Two shafts in the robot's wrist each need a spur gear, and an idler links them. One design serves both, so we need 1,200 a year.

Datum is the outer face of the ball bearing next to the gear. The shaft is 17 mm across, with a 5 × 5 × 16 key centred at 9 mm; a shim and circlip close the space at 18 mm. The bearing's inner ring is 23.7 mm across, and its fixed housing, 80 mm across, ends level with the datum. The idler has 30 teeth, module 2, 20°, from 4 to 18 mm, its axis 60 mm away. The ratio is 1 to 1.

Peak torque is 35 N m and reverses constantly, at up to 1,800 rpm in grease. Any play at the shaft shows up at the tool.

One to one at 60 mm centres gives 30 teeth. They are 14 mm wide, like the idler's, and the peak force of 35 / 0.030 = 1,170 N bends them to about 116 MPa. Case-hardened 16MnCr5 takes that, reversing, with a hard flank against wear.

A key alone would work loose under reversals. The bore is therefore ground to 16.98 mm and pressed on the 17 mm shaft. The grip is about 112 MPa. Over the 13.5 mm of full bore under the teeth, less the keyway's width, it passes roughly 62 N m by friction at 0.1, 1.8 times the peak. The key stays as a safeguard.

A hub 23 mm across and 4 mm long holds the teeth off the bearing. It touches only the turning inner ring, and the teeth, 64 mm over their tips, clear the fixed housing by 4 mm.

The keyway is open right through the hub's wall, 5 mm wide over the hub's full 4 mm. At the 2.3 mm depth that it has under the teeth, it would leave 0.7 mm of wall there, 0.4 mm at the corners, and break through the end chamfer. Hardened and pressed on, that strip would crack and shed splinters into the grease. The grip worked out above doesn't count on the hub.

CAD program (FreeCAD, mm):

```python
"""Wrist gear. z runs along the shaft, away from the bearing; the brief's datum, the bearing's outer face, lies at z = 78."""

import math
import FreeCAD as App
import Part
from FreeCAD import Vector


def polar(radius, angle):
    return Vector(radius * math.cos(math.radians(angle)), radius * math.sin(math.radians(angle)), 0)


LEAD_IN = 0.5
KEYWAY = {5: 2.3, 6: 2.8, 8: 3.3}  # depth in the hub
BACKLASH = 0.025
module, teeth, key = 2, 30, 5
bottom, low, high = 78, 82, 96  # teeth from low to high
hub, outside, bore = 23, 64, 16.98


def spun(profile):
    """A solid of revolution about z from corners (radius, z)."""
    points = [Vector(r, 0, z) for r, z in profile]
    face = Part.Face(Part.makePolygon(points + points[:1]))
    return face.revolve(Vector(0, 0, 0), Vector(0, 0, 1), 360)


def involute_half(module, teeth, radius, backlash):
    """Half the angle of a tooth at that radius, in degrees."""
    pitch, involute = module * teeth / 2, lambda a: math.tan(a) - a
    pressure = math.radians(20)
    return math.degrees((math.pi * module / 2 - backlash) / 2 / pitch + involute(pressure) - involute(math.acos(min(1, pitch * math.cos(pressure) / radius))))


def toothed(module, teeth, root, tip, backlash):
    """The outline of involute teeth between two radii, one of them on +x."""
    start = max(root, module * teeth / 2 * math.cos(math.radians(20)))
    flank = [(r, involute_half(module, teeth, r, backlash)) for r in (start, (start + tip) / 2, tip)]
    foot, step, edges = flank[0][1], 360 / teeth, []
    for angle in (k * step for k in range(teeth)):
        rising = [polar(r, angle - a) for r, a in flank]
        falling = [polar(r, angle + a) for r, a in reversed(flank)]
        if start > root:
            edges.append(Part.makeLine(polar(root, angle - foot), rising[0]))
        edges.append(Part.Arc(*rising).toShape())
        edges.append(Part.makeLine(rising[-1], falling[0]))
        edges.append(Part.Arc(*falling).toShape())
        if start > root:
            edges.append(Part.makeLine(falling[-1], polar(root, angle + foot)))
        edges.append(Part.makeLine(polar(root, angle + foot), polar(root, angle + step - foot)))
    return Part.Wire(edges)


def tooth_gaps(module, teeth, low, high, backlash):
    """What a hob takes away."""
    pitch = module * teeth / 2
    outline = toothed(module, teeth, pitch - 1.25 * module, pitch + module + 0.05, backlash)
    outline.translate(Vector(0, 0, low))
    core = Part.Face(outline).extrude(Vector(0, 0, high - low))
    return Part.makeCylinder(pitch + module + 2, high - low, Vector(0, 0, low)).cut(core)


wheel = spun([
    (hub / 2 - LEAD_IN, bottom),
    (hub / 2, bottom + LEAD_IN),
    (hub / 2, low),
    (outside / 2 - LEAD_IN, low),
    (outside / 2, low + LEAD_IN),
    (outside / 2, high - LEAD_IN),
    (outside / 2 - LEAD_IN, high),
    (bore / 2 + LEAD_IN, high),
    (bore / 2, high - LEAD_IN),
    (bore / 2, bottom + LEAD_IN),
    (bore / 2 + LEAD_IN, bottom),
])
# half a tooth round, so that the seam falls in a tooth gap and in the keyway
wheel.rotate(Vector(0, 0, 0), Vector(0, 0, 1), 180 / teeth)

wheel = wheel.cut(tooth_gaps(module, teeth, low, high, BACKLASH))
wheel = wheel.cut(Part.makeBox(bore / 2 + KEYWAY[key], key, high - bottom, Vector(0, -key / 2, bottom)))
wheel = wheel.cut(Part.makeBox(hub / 2 + 1, key, low - bottom, Vector(0, -key / 2, bottom)))  # right through the hub, whose wall over the key would crack

result = wheel.removeSplitter()
Part.show(result)
```
